Each of a survey aircraft's three control surfaces has a servo lying in the wing or stabiliser, behind a hatch in the lower skin. This part holds servo and cover. Datum: servo's output axis, x along it from the arm's plane, y across, z up from the skin's outside.

- Servo: case x 4 to 39, 30 mm wide about y 7.5, mid-height z 6.2. Three lugs, 6.2 mm square and 2 mm thick, at x 12, y -11 and 26, and at x 42.5, y 7.5. It is fitted from below with 2.2 x 6.5 mm tapping screws.
- The arm swings at x 0.
- Skin: 0.5 mm, opening 63.6 x 47.6 mm centred at x 20.5, y 7.5.
- Cover: 63 x 47 mm, flush, with four screws 54 x 37 mm apart.
- Free height: 14 mm.
- Servo torque: up to 0.55 N m.
- Left and right bays mirror each other; 450 a year.

Posts, pockets and a thin flange in one small part suit printing in PA12, and the screws cut their own threads in it.

The base is 71 x 55 mm and 1.5 mm thick. It overlaps the skin by 3.7 mm all round, which is the bonding strip. Its underside lies at z 0.65, so a 0.5 mm cover sits nearly flush.

Three posts, 9.6 mm square, hold the servo. Pockets of 6.8 mm let the lugs in from below until they bear at z 7.2, and the posts go on to z 12.2. A 6.5 mm screw passes the 2 mm lug and grips 4.5 mm of post. The servo's torque puts 0.55 / 0.037 = 15 N on each of the two lugs that stand 37 mm apart.

Four 5.4 mm posts take the cover's screws. The opening for the case has a 6 mm wide extension where the arm swings. The whole frame is symmetrical about y 7.5, so the servo fits either way round and one part serves every bay.

The part in build123d (millimetres):

```python
"""Servo frame."""

from build123d import *

SERVO, SERVO_X, SERVO_Y, SERVO_Z, LUG_T = (35, 30, 10), 4, 7.5, 6.2, 2
SERVO_LUGS = [(12, SERVO_Y - 18.5), (12, SERVO_Y + 18.5), (42.5, SERVO_Y)]
HATCH, HATCH_X, COVER_SCREWS, FRAME_Z = (63, 47), 20.5, (54, 37), 0.65
UP = (Align.CENTER, Align.CENTER, Align.MIN)
FAR = 300


def grid(across, along, x=0, y=0):
    return [(x + i * across / 2, y + k * along / 2) for k in (-1, 1) for i in (1, -1)]


case_end, lug_top = SERVO_X + SERVO[0], SERVO_Z + LUG_T / 2
with BuildPart() as p:
    with BuildSketch(Plane.XY.offset(FRAME_Z)):
        with Locations((HATCH_X, SERVO_Y)):
            RectangleRounded(HATCH[0] + 8, HATCH[1] + 8, 6)
    extrude(amount=1.5)
    with BuildSketch(Plane.XY.offset(FRAME_Z)):
        with Locations(*SERVO_LUGS):
            RectangleRounded(9.6, 9.6, 2)
    extrude(amount=lug_top + 5 - FRAME_Z)
    with Locations(*((x, y, FRAME_Z) for x, y in grid(*COVER_SCREWS, HATCH_X, SERVO_Y))):
        Cylinder(2.7, 7, align=UP)
    with Locations(*((x, y, 0) for x, y in SERVO_LUGS)):
        Box(6.8, 6.8, lug_top, align=UP, mode=Mode.SUBTRACT)
    with BuildSketch():
        with Locations((case_end + 0.3, SERVO_Y)):
            Rectangle(case_end + 3, SERVO[1] + 0.6, align=(Align.MAX, Align.CENTER))
        with Locations((0, SERVO_Y)):
            RectangleRounded(6, SERVO[1] + 5, 1)
        with Locations(*SERVO_LUGS, *grid(*COVER_SCREWS, HATCH_X, SERVO_Y)):
            Circle(0.9)
    extrude(amount=FAR, mode=Mode.SUBTRACT)

result = p.part
```
